Each of the two uprights of an outdoor awning ends in a foot that fixes it to paving with 8 mm anchors, so 8,000 are needed a year. The upright is an aluminium guide 45 mm wide and 25 mm deep; measured inboard from its outer face, it has a closed cavity 39 mm wide from 1.5 to 13 mm, with a 4.2 mm hole through the cavity's inboard wall 22 mm above its lower end, and then an open track whose bottom must be shut. Nothing may stand more than 2 mm outside the outer face or 50 mm high between the uprights, where a cloth edge hangs, and wind pushes the upright forward, across its 45 mm width, with 37 N at 145 mm above the paving.

The anchors can't go outside the upright, so the sole points inboard: 136 × 46 mm and 10 mm thick, with two 9 mm holes at 55 and 110 mm from the outer face. The nearer one leaves 30 mm to the guide for a socket. The sole also shuts the track.

It is die-cast in A380 and powder coated. The sole is pocketed from below to a 3 mm top, with ribs between the pockets and solid metal round the anchors. A blade 45 mm high and 38.4 mm wide enters the guide's cavity. It is corrugated, which keeps its walls even and puts metal at both faces against a push from the side. One blind rivet holds it.

If the foot alone resisted the wind, the blade's root would see 37 × 135/1,830 = 2.7 MPa. The sole would tip about its edge, 23 mm from the anchors, and pull 37 × 145/23 = 233 N on the two together. The foot is symmetric, so one die serves both sides.

The model, in FreeCAD:

```python
"""Foot."""

import math

import FreeCAD as App
import Part
from FreeCAD import Vector

GUIDE_W = 45
CAVITY_TOP = 13
CORE_DRAFT, POCKET_DRAFT = 2, 4
WALL = 3
TONGUE_L, TONGUE_W, TONGUE_Z = 45, 38.4, 2.2
TONGUE_WEB, BAY_W, BAY_PITCH = 2.5, 8, 11.6  # three bays between four ribs
RIVET_AT = 22  # from a guide's end, inside the track
FOOT_L, FOOT_T = 135, 10
FOOT_ANCHORS, FOOT_HOLE, FOOT_BOSS, FOOT_SLOT = (55, 110), 9, 16, 6.5
RIVET_HOLE = 4.2

UP = Vector(0, 0, 1)


def leaning(length, width, height, angle):
    """A block centred on the origin, with only its two ends along x leaning in by the angle."""
    x, y = length / 2, width / 2
    top = x - height * math.tan(math.radians(angle))
    corners = [Vector(-x, -y, 0), Vector(x, -y, 0), Vector(top, -y, height), Vector(-top, -y, height)]
    return Part.Face(Part.makePolygon(corners + corners[:1])).extrude(Vector(0, width, 0))


def drafted(origin, length, width, radius, height, angle):
    """A rounded block at its true size at its origin, with its sides leaning in by the angle."""
    x, y = length / 2 - radius, width / 2 - radius
    along = leaning(length, 2 * y, height, angle)
    across = leaning(width, 2 * x, height, angle).rotated(Vector(), UP, 90)
    top_radius = radius - height * math.tan(math.radians(angle))
    corner = Part.makeCone(radius, top_radius, height, Vector(), UP, 90)
    corners = [
        corner.rotated(Vector(), UP, turn).translated(Vector(cx, cy, 0))
        for turn, cx, cy in ((0, x, y), (90, -x, y), (180, -x, -y), (270, x, -y))
    ]
    block = along.multiFuse([across] + corners).removeSplitter().Solids[0]
    return block.translated(Vector(*origin))


def foot_casting():
    """Stands on z = 0, with x inboard from the guide's outer face."""
    sole = drafted((FOOT_L / 2, 0, 0), FOOT_L + 1, GUIDE_W + 1, 1.5, FOOT_T, CORE_DRAFT)

    # corrugated against a push from the side
    blade_t = CAVITY_TOP - TONGUE_Z
    blade = leaning(blade_t, TONGUE_W, TONGUE_L, 0.8).common(
        leaning(TONGUE_W, blade_t, TONGUE_L, 0.8).rotated(Vector(), UP, 90)
    )
    blade = blade.translated(Vector((TONGUE_Z + CAVITY_TOP) / 2, 0, FOOT_T))
    bay_l = 2 * (CAVITY_TOP - TONGUE_WEB - TONGUE_Z - 0.3)
    for x, y in ((TONGUE_Z, 0), (CAVITY_TOP, -BAY_PITCH), (CAVITY_TOP, BAY_PITCH)):
        blade = blade.cut(drafted((x, y, FOOT_T), bay_l, BAY_W - 1, 1.5, TONGUE_L, -0.8))
    foot = sole.fuse(blade).removeSplitter()

    stops = [WALL, *[x + way * FOOT_BOSS / 2 for x in FOOT_ANCHORS for way in (-1, 1)], FOOT_L - WALL]
    runs = [(stops[0], stops[-1], y) for y in (-BAY_PITCH, BAY_PITCH)] + [(start, end, 0) for start, end in zip(stops[::2], stops[1::2])]
    for start, end, y in runs:  # leaves ribs under those of the blade
        slot = drafted(((start + end) / 2, y, 0), end - start, FOOT_SLOT, 2.5, FOOT_T - WALL, POCKET_DRAFT)
        top_edges = [edge for edge in slot.Edges if edge.CenterOfMass.z > FOOT_T - WALL - 0.01]
        foot = foot.cut(slot.makeFillet(1, top_edges))

    for x in FOOT_ANCHORS:  # cored through for 8 mm floor anchors
        foot = foot.cut(Part.makeCone(FOOT_HOLE / 2, FOOT_HOLE / 2 + 0.5, FOOT_T, Vector(x, 0, 0)))
    return foot


rivet = Part.makeCylinder(RIVET_HOLE / 2, FOOT_L, Vector(0, 0, FOOT_T + RIVET_AT), Vector(1, 0, 0))

result = foot_casting().cut(rivet)
Part.show(result)
```
